One servo in the middle of a small walking robot has to tilt both middle legs, pressing one foot down as the other rises. The link between them is wanted, ten a year. It passes through three swivelling connectors, each with a 1.7 mm cross hole and a clamp screw, all in one upright plane.

With the robot standing and the servo's connector as datum, the left leg's connector is 53.2 mm to the left and 1.6 mm lower. The right leg's is 72.9 mm to the right and 3.0 mm lower. The servo's pin swings 45 degrees each way on a 7 mm arm. A loaded foot pulls its connector outwards with 30 N in walking and up to 64 N if it is blocked near full swing, where the servo's 0.34 N m at stall on fresh cells has a lever of only 5.3 mm. The feet must be levelled on a table when the robot is assembled.

A foot pressing down pulls, so the link works mainly in tension and can be thin. A 1.6 mm spring-steel wire fits the connectors, and 64 N over 2.0 mm² is only 32 MPa.

The three connectors aren't in line: the servo's lies about 2.2 mm above a straight line between the other two. A straight wire would be sprung even at rest. One slight bend of about 4.5 degrees, 7 mm to the right of the servo's connector, removes that. It stands clear of the connector, so the clamp grips straight wire. As the arm swings, the wire flexes a few degrees at most, and this is why it is spring steel.

Each end runs 18 mm past its leg's connector. The wire can then slide while the feet are set on the table, before the screws are tightened.

The model, in CadQuery:

```python
"""Tilt rod. One wire works both middle legs, and is clamped in a connector on each of the three horns.
The origin is the wire's bend, 7 mm to the right of the servo's connector and 0.2 mm higher; y points to the robot's right, z up."""

from math import cos, radians, sin
import cadquery as cq

LEFT, RIGHT = -1, 1
HIP_Y = 42.5
HIP_Z = 64
MIDDLE_LIFT = {LEFT: 4, RIGHT: 0}
LEG_HORN_OUT = 20
LEG_HORN_DOWN = 16.5
SERVO_MID = 10
TILT_ARM_PIN = 7
SERVO_Z = 57.5
TILT_LEAN = 3.5  # degrees to the left
WIRE_D = 1.6
WIRE_BEND_R = 3.2
TILT_TAIL = 18
TILT_KINK = 7  # the tilt rod's slight bend, to the right of its middle connector
TILT_PIN = cq.Vector(0, -SERVO_MID - TILT_ARM_PIN * sin(radians(TILT_LEAN)), SERVO_Z - TILT_ARM_PIN * cos(radians(TILT_LEAN)))


def horn_pin(side):
    lift = radians(side * MIDDLE_LIFT[side])
    y, z = side * LEG_HORN_OUT, -LEG_HORN_DOWN
    return cq.Vector(0, side * HIP_Y + y * cos(lift) - z * sin(lift), HIP_Z + y * sin(lift) + z * cos(lift))


KINK_AT = TILT_PIN - (horn_pin(LEFT) - TILT_PIN).normalized() * TILT_KINK
LINK_WAY = {side: (horn_pin(side) - KINK_AT).normalized() for side in (LEFT, RIGHT)}
TILT_LINE = [horn_pin(LEFT) + LINK_WAY[LEFT] * TILT_TAIL - KINK_AT, cq.Vector(0, 0, 0), horn_pin(RIGHT) + LINK_WAY[RIGHT] * TILT_TAIL - KINK_AT]

path = cq.Wire.makePolygon(TILT_LINE).fillet(WIRE_BEND_R)

result = (
    cq.Workplane(cq.Plane(origin=TILT_LINE[0], xDir=(1, 0, 0), normal=TILT_LINE[1] - TILT_LINE[0]))
    .circle(WIRE_D / 2)
    .sweep(cq.Workplane(obj=path))
)
```
